- Upper of two insulating layers beneath a 300 °C aluminium plate; one piece for each of five zones, 780 long. 100 a year.
- Datum: zone middle, on top of the lower layer; y to the rear. The plate's underside is 33 up, or 30 with the jacks right down.
- The lower layer is 25 thick, at 0.1 W/mK. Both together should pass no more than 450 W a zone at 250 K.
- Edge boards stand at y -562 and y 567.
- Fixed items: 36 mm jack caps at (±128, ±400); in the middle zone only, a 42 mm dowel at (0, 0).
- Items that move with the plate, up to 12 along the table and 2 across: 10 mm sensors at (±30, 80); M10 studs at (-128, -200), (128, 200) and (35, 298), whose nuts, 18.5 over corners, reach down to 22.
- Heater leads lie in the lower layer at x ±35, from y 432 to the rear edge, and need cover from the plate.

With the lower layer alone a zone would lose about 0.1 x 0.88 x 250 / 0.025 = 880 W. A second 25 of ceramic fibre board halves that to 440 W and stands 300 °C. It leaves 8 of air under the plate, and still 5 when the jacks are right down.

The board is 780 x 1124, so neighbours butt along the table. It meets the front edge board and leaves 5 to the rear one. It is routed from flat stock, which needs no tool of its own at 100 a year.

Jack caps stand still, so their holes are 38, only 1 larger all round. The studs travel and their nuts dip 3 into the board, so they get slots of 54 x 32. That leaves nearly 18 each way for 12 of growth. Sensors have no nut there, and 46 x 20 is enough.

Every board has the 44 dowel hole, though only one zone uses it. It opens 0.2% of the area, and one pattern then fits all five places. Over the heater leads the board is unbroken.

CAD program (CadQuery, mm):

```python
"""Upper insulation."""

import cadquery as cq

WIDTH = 1200
FRONT = -WIDTH / 2
BEARER_X = 128
ZONE_PITCH = 780
JACK_Y = 400
JACK_CAP_D = 36
HOLD_Y = 200
GROWTH_SLOT = (46, 20)
NUT_SLOT = (54, 32)
DOWEL_BODY = 42
SENSORS = [(-30, 80), (30, 80)]
BOARD_T = 25
BOARD_SETBACK = 13
BOARD_PLAY = 2
BOARD_FRONT = FRONT + BOARD_SETBACK + BOARD_T
EARTH_POST_AT = (35, 298)
SIDES = (-1, 1)

EARTH_POSTS = [EARTH_POST_AT]
HOLD_SLOTS = [(s * BEARER_X, s * HOLD_Y) for s in SIDES]


def zone_board(stud_slot):
    """One zone's layer of insulation, pierced for jacks, dowel, sensors, hold-down studs and earth post."""
    return (
        cq.Workplane("XY")
        .box(ZONE_PITCH, -2 * BOARD_FRONT, BOARD_T, centered=(True, True, False))
        .faces(">Z")
        .workplane(origin=(0, 0, 0))
        .rarray(2 * BEARER_X, 2 * JACK_Y, 2, 2)
        .hole(JACK_CAP_D + BOARD_PLAY)
        .faces(">Z")
        .workplane(origin=(0, 0, 0))
        .hole(DOWEL_BODY + BOARD_PLAY)
        .faces(">Z")
        .workplane(origin=(0, 0, 0))
        .pushPoints(SENSORS)
        .slot2D(*GROWTH_SLOT)
        .cutThruAll()
        .faces(">Z")
        .workplane(origin=(0, 0, 0))
        .pushPoints(HOLD_SLOTS + EARTH_POSTS)
        .slot2D(*stud_slot)
        .cutThruAll()
    )


result = zone_board(NUT_SLOT)
```
